Round the shoulder joint of a humanoid robot, the strip between the two cheeks of the arm's cap needs a cover. From the joint's centre, with x forward and y outward, it wraps a metal core of 39 mm radius about the x axis, whose flat upper and lower sides run inward to y -47; the trunk's side begins at y -48 and the cover turns past it, while the cheeks swing past at x ±30.8. To look like one round shoulder with the cap, it should lie about 42 mm from the axis beside the cheeks and swell to 47 or 48 in the middle. The core has this full outline only in its end walls, at x 26 to 30 and -30 to -27.5. Between them its metal reaches only from y -47 to -39, and further out lies a drive of 34 mm radius. The cover may be fixed to the core's underside at z -39, bears only knocks, and 4,000 are made yearly for left and right.

A U-shaped band slides over the core from outside, so no seam shows on the shoulder. It is moulded in PC-ABS with a 2.3 mm wall and drawn off along y. The legs spread slightly toward the trunk so that the core of the mould comes out.

Its outside is 47 mm from the axis in the middle and 41.5 mm at the edges, following the cap's curve. Inside the edges 0.2 mm remains over the metal core. The width of about 60 mm leaves 0.6 to 1.6 mm to each cheek, and the legs end 1 mm from the trunk.

Two M3 screws hold it from below, in the armpit, 12 mm each side of the middle. They sit in two flutes, so their heads stay within the outline. Their holes lie across the mould's pull, so they are drilled in a jig and the mould needs no slides. The band is symmetrical and fits both shoulders.

The part in build123d (millimetres):

```python
"""Shoulder band."""

import functools
import math
from collections import namedtuple
from build123d import *

SHOULDER_Y = 200
X, Y, Z = Vector(1, 0, 0), Vector(0, 1, 0), Vector(0, 0, 1)
WALL = 2
DRAFT, CREASE = 0.011, 0.03  # slopes that let moulded bosses and walls leave the mould
SHOULDER_BARREL_R, SHOULDER_BARREL, SHOULDER_CROWN = 47, 30, 5.5
TRUNK_HALF = 152
ADD, CUT, KEEP = Mode.ADD, Mode.SUBTRACT, Mode.INTERSECT
FAR = 600


def outline(*corners):
    """A polygon of (u, v) or (u, v, corner radius)."""
    points, ends = [Vector(c[0], c[1]) for c in corners], []
    for i, (p, c) in enumerate(zip(points, corners)):
        r = c[2] if len(c) > 2 else 0
        a, b = (points[i - 1] - p).normalized(), (points[(i + 1) % len(points)] - p).normalized()
        half = math.radians(a.get_angle(b)) / 2
        ends.append((p + a * (r / math.tan(half)), p + (a + b).normalized() * (r / math.sin(half) - r), p + b * (r / math.tan(half))) if r else (p,))
    return joined(ends)


def belt(*wheels):
    """The outline of a belt laid anticlockwise round wheels (u, v, radius); a negative radius is a hollow, 0 a corner."""
    normals, ends = [], []
    for (u0, v0, r0), (u1, v1, r1) in zip(wheels, wheels[1:] + wheels[:1]):
        normals.append(math.atan2(v1 - v0, u1 - u0) - math.acos((r0 - r1) / math.hypot(u1 - u0, v1 - v0)))
    for i, (u, v, r) in enumerate(wheels):
        wrap = (normals[i] - normals[i - 1]) % math.tau - (math.tau if r < 0 else 0)
        turns = [normals[i - 1] + wrap * f for f in ((0, 0.5, 1) if r else (0,))]
        ends.append([Vector(u + r * math.cos(t), v + r * math.sin(t)) for t in turns])
    return joined(ends)


def joined(ends):
    """The face inside corners (one point) and arcs (three points), with straight lines between them."""
    edges = []
    for here, following in zip(ends, ends[1:] + ends[:1]):
        if len(here) == 3:
            edges.append(Edge.make_three_point_arc(*here))
        if (following[0] - here[-1]).length > 1e-6:
            edges.append(Edge.make_line(here[-1], following[0]))
    return Face(Wire(edges))


def symmetric(*corners):
    """A polygon from the corners on one side of u = 0."""
    return outline(*corners, *[(-c[0], *c[1:]) for c in reversed(corners)])


def prism(axis, a, b, face):
    """The outline drawn out from a to b along x (u, v are y, z), y (x, z) or z (x, y)."""
    plane, way = {"x": (Plane.YZ, X), "y": (Plane.XZ, Y), "z": (Plane.XY, Z)}[axis]
    return Solid.extrude(face.moved(Pos(way * a) * plane.location), way * (b - a))


def pad(axis, a, b, *faces, mode=ADD):
    add([prism(axis, a, b, face) for face in faces], mode=mode)


def seat(at, way, across=None):
    """A place with its z along way, and its x across."""
    return Plane(origin=at, z_dir=way, x_dir=across or (Y if abs(way.X) > 0.9 else X)).location


def rod(d, z0, z1, at=Location()):
    return Solid.make_cylinder(d / 2, abs(z1 - z0), Plane.XY.offset(min(z0, z1))).moved(at)


def drill(places, d, z0, z1):
    add([rod(d, z0, z1, place) for place in places], mode=CUT)


CLEAR = {2: 2.4, 2.5: 2.9, 3: 3.4, 4: 4.5, 5: 5.5, 6: 6.6}
Screws = namedtuple("Screws", "head d length grip places")  # places: under each head, z out of the work


def screws(head, d, length, grip, way, *points):
    return Screws(head, d, length, grip, [seat(point, way) for point in points])


SHOULDER_INNER = TRUNK_HALF + 1 - SHOULDER_Y
SHOULDER_CORE, BAND_WALL = 39, 2.3
BAND_FIXINGS = screws("Cap", 3, 8, BAND_WALL, -Z, *[(x, SHOULDER_INNER + 4.2, -SHOULDER_CORE - BAND_WALL) for x in (12, -12)])


@functools.cache
def hollow(form, wall=WALL):
    return form(0) - form(wall)


@functools.cache
def band_form(inset):
    """Crowned like the cap round it. Its legs spread toward the trunk, and its screws lie in two flutes in the armpit."""
    end, wires = SHOULDER_INNER - 1 - inset, []
    for f in (-1, -0.5, 0, 0.5, 1):
        x = f * (SHOULDER_BARREL + 1 + inset / 5)
        r = SHOULDER_BARREL_R - inset - SHOULDER_CROWN * (x / SHOULDER_BARREL) ** 2
        wires.append(belt((0, 0, r), (end, r - CREASE * end, 0), (end, CREASE * end - r, 0)).wire().moved(Plane.YZ.offset(x).location))
    flute = Solid.make_loft([symmetric((half + 3 + inset, 12), (half + 0.75 * inset, -inset, 1 + inset)).wire().moved(Plane.XZ.offset(run).location) for run, half in ((-10, 4), (90, 5.5))], ruled=True)
    return Solid.make_loft(wires) - [flute.moved(Pos(place.position) * Rot(180 + math.degrees(DRAFT), 0, 0)) for place in BAND_FIXINGS.places]


drilled = True

with BuildPart() as band:
    add(hollow(band_form, BAND_WALL))
    pad("z", -FAR, FAR, symmetric(*[(SHOULDER_BARREL - 0.3 - y * DRAFT, y) for y in (SHOULDER_INNER, 60)]), mode=KEEP)
    if drilled:
        drill(BAND_FIXINGS.places, CLEAR[3], 1, -BAND_WALL - 1)

result = band.part
```
